On a robot's base motor, a toothed pulley must be held on its Ø19 shaft, and the 15 mm belt must be kept from running off the pulley's open end. The pulley measures 56.2 mm over its teeth, the belt's back stands 1.7 mm above them, and the pulley's end face lies 0.5 mm beyond the shaft's end, which has a central M5 thread. It turns at up to 5,600 rpm inside a closed housing, where fixed screw heads pass 4 mm beyond the pulley's end from 27 mm off the axis outward; 400 are needed a year.

One flat disc can do both jobs: clamp the pulley and act as the belt's outer flange. I cut it by laser from 2 mm S235 and zinc plate it; nothing on it needs turning.

The diameter is 60.2 mm, which is 2 mm above the teeth all round. The belt's back stands 1.7 mm above them, so the flange covers the belt's full edge with 0.3 mm over. At 2 mm thick, the disc leaves another 2 mm to the screw heads that pass its rim.

A single 5.5 mm hole takes an M5 button screw into the shaft. Because the pulley stands 0.5 mm beyond the shaft, the disc bears on the pulley and not on the shaft's end, so the screw really clamps it.

The part in FreeCAD (millimetres):

```python
"""Large pulley cap."""

import math
import FreeCAD as App
import Part
from FreeCAD import Vector

MOTOR_1000_M = 5
TOOTH = 5
PITCH_LINE = 0.57
BELT_1_SMALL = 36
CAP_T = 2
CLEAR = {3: 3.4, 4: 4.5, 5: 5.5, 6: 6.6, 8: 9}


def tip_radius(teeth):
    return round(teeth * TOOTH / (2 * math.pi) - PITCH_LINE, 2)


def make_large_pulley_cap():
    cap = Part.makeCylinder(tip_radius(BELT_1_SMALL) + 2, CAP_T)
    hole = Part.makeCylinder(CLEAR[MOTOR_1000_M] / 2, CAP_T + 2, Vector(0, 0, -1))
    return cap.cut(hole)


result = make_large_pulley_cap()
Part.show(result)
```
